We need the piece that keeps the windings of a small stepper motor off its steel. One goes into each end of the stack, 40,000 a year.

Take the stack's end face and the motor axis as datum. The stack is 19 mm long, to within 0.25 mm, and has eight poles with stems 3.6 mm wide. The slots between them run from 14.4 to 18.8 mm from the axis, with mouths 1.4 mm wide toward the bore. Each pole gets 37 turns of wire, 0.4 mm over its enamel, wound by a needle through the mouths. The winding carries 2 A on up to 48 V and may reach 130 °C.

Above the face there is room 7 mm high, between a round boss of 13.7 mm radius and an octagon 18.9 mm from the axis to its flats. At one end a wiring board, 1 mm thick, rests 4.6 mm above the face. It has two 1.7 mm locating holes at (±7.1, 17.1).

Walls and play take up to 1.1 mm a side and leave 2.2 mm of the slot's 4.4 mm depth. Five turns of 0.4 mm lie side by side in that width, so 37 turns need eight layers. Straight above each other these would build up 8 x 0.4 = 3.2 mm, and the winding has 3 mm. The needle must therefore lay each layer in the grooves of the one below, which takes 0.4 + 7 x 0.346 = 2.8 mm.

PA6-GF30 stands the heat and the pull of the wire, and injection moulding makes slot liners and crown in one piece. In the shortest stack, 18.75 mm, two opposite liners of 9.4 mm would meet 0.05 mm too early and hold a crown off the steel. The liners therefore reach 9.3 mm, just short of the stack's middle, which leaves 0.15 mm between two opposite pieces in that stack and 0.4 mm in one of 19 mm. They taper by 0.5°, which frees them from the mould and eases them into the slots.

Over each pole a bridge 5.8 mm wide has edges rounded to 0.6 mm for the wire. An inner flange and an outer rim, both 4.6 mm high, hold the coil heads, which reach 4.1 mm, and carry the board. Openings of 1.9 mm let the needle in.

Two 1.5 mm pegs locate the board. They end at 6.2 mm, within the room, so one mould serves both ends.

The part in FreeCAD (millimetres):

```python
"""Insulator."""

import math
import FreeCAD as App
import Part
from FreeCAD import Vector

SHEET = 0.5
STATOR_SHEETS = 38
STACK = STATOR_SHEETS * SHEET
LEAD_IN = 0.3
POLES = 8
SHOE, YOKE = 14.4, 18.8  # a pole's stem runs between these, from the axis
STEM = 3.6
LINER = 1.1
LINER_PLAY, LINER_DRAFT = 0.03, 0.5
LINER_DEPTH = STACK / 2 - 0.2  # opposite liners stay apart in the shortest stack, 18.75
LINER_MOUTH = 1.9
PLASTIC_DRAFT = 0.6
CROWN_H = 4.6
CROWN_IN, CROWN_OUT = 14.2, 18.75
PEG_D = 1.5
PEG_H = 1.6
PEG_AT = (7.1, 17.1)
COIL_BEND = 0.6


def tan(degrees):
    return math.tan(math.radians(degrees))


def polar(r, degrees):
    return r * math.cos(math.radians(degrees)), r * math.sin(math.radians(degrees))


def mirrored(x, y):
    return [(x, y), (-x, y), (-x, -y), (x, -y)]


PEGS = mirrored(*PEG_AT)[:2]


def turn(shape, degrees):
    return shape.rotated(Vector(0, 0, 0), Vector(0, 0, 1), degrees)


def around(shape, start=0):
    """A copy of the shape for each pole."""
    return [turn(shape, start + i * 360 / POLES) for i in range(POLES)]


def drafted(length, width, z0, z1, angle):
    """A block of length by width at z0, narrowing toward z1."""
    x, y, height = length / 2, width / 2, abs(z1 - z0)
    inset = height * tan(angle)
    # a wedge narrows along y, so it is tipped up or down
    wedge = Part.makeWedge(-x, 0, -y, inset - y, inset - x, x, height, y, y - inset, x - inset)
    tipped = wedge.rotated(Vector(0, 0, 0), Vector(1, 0, 0), 90 if z1 > z0 else -90)
    return tipped.translated(Vector(0, 0, z0))


def octagon(flats, z0, z1, angle):
    """An octagonal block with its flats at this distance from the axis at z0, narrowing toward z1."""
    square = drafted(2 * flats, 2 * flats, z0, z1, angle)
    return square.common(turn(square, 180 / 4))


def slot_points(inset=0):
    """The winding slot between the poles at 0 and 45 degrees, made smaller all round by inset."""
    inner, outer, side, half = SHOE + inset, YOKE - inset, STEM / 2 + inset, 180 / POLES
    flank = [(inner, side), (outer, side)]
    other = [polar(math.hypot(u, v), 2 * half - math.degrees(math.atan2(v, u))) for u, v in reversed(flank)]
    return [*flank, (outer, outer * tan(half)), *other, (inner, inner * tan(half))]


def slot_prism(inset, z, growth):
    """The slot's shape from z = 0 to z, where its inset has grown by the draft (growth 1) or shrunk (-1)."""
    outlines = []
    for height in (0, z):
        points = [Vector(x, y, height) for x, y in slot_points(inset + growth * abs(height) * tan(LINER_DRAFT))]
        outlines.append(Part.makePolygon([*points, points[0]]))
    return Part.makeLoft(outlines, True, True)


def liner_mouth(z):
    """The winding needle's way into a slot, widening from z = 0 to z."""
    flare = 2 * abs(z) * tan(PLASTIC_DRAFT)
    return drafted(4.4, LINER_MOUTH + flare, z, 0, PLASTIC_DRAFT).translated(Vector(SHOE + 0.9, 0, 0))


def insulator_crown():
    """Above the stack: a rim outside the coils, a flange inside them, and a bridge over each pole."""
    lean, inner, outer = CROWN_H * tan(PLASTIC_DRAFT), SHOE + LINER, YOKE - LINER
    rim = octagon(CROWN_OUT, 0, CROWN_H, PLASTIC_DRAFT)
    rim = rim.cut(octagon(outer + lean, CROWN_H, 0, PLASTIC_DRAFT))
    flange = octagon(inner, 0, CROWN_H, PLASTIC_DRAFT)
    flange = flange.cut(octagon(CROWN_IN + lean, CROWN_H, 0, PLASTIC_DRAFT))
    flange = flange.cut(around(liner_mouth(CROWN_H), 180 / POLES))

    width = STEM + 2 * LINER
    bridge = Part.makeBox(outer - inner + 0.6, width, LINER, Vector(inner - 0.3, -width / 2, 0))
    bends = [e for e in bridge.Edges if e.BoundBox.ZMin > LINER / 2 and abs(e.CenterOfMass.y) > STEM / 2]
    bridge = bridge.makeFillet(COIL_BEND, bends)

    pegs = []
    for x, y in PEGS:
        foot = (PEG_D + 0.7) / 2
        pegs.append(Part.makeCone(foot, foot - CROWN_H * tan(1), CROWN_H, Vector(x, y, 0)))
        pegs.append(Part.makeCylinder(PEG_D / 2, PEG_H - LEAD_IN, Vector(x, y, CROWN_H)))
        pegs.append(Part.makeCone(PEG_D / 2, PEG_D / 2 - LEAD_IN, LEAD_IN, Vector(x, y, CROWN_H + PEG_H - LEAD_IN)))
    return rim.fuse([flange, *around(bridge), *pegs]).removeSplitter()


liner = slot_prism(LINER_PLAY, -LINER_DEPTH, 1)
liner = liner.cut(slot_prism(LINER, -LINER_DEPTH, -1))
liner = liner.cut(turn(liner_mouth(-LINER_DEPTH), 180 / POLES))

insulator = insulator_crown().fuse(around(liner)).removeSplitter()

result = insulator
Part.show(result)
```
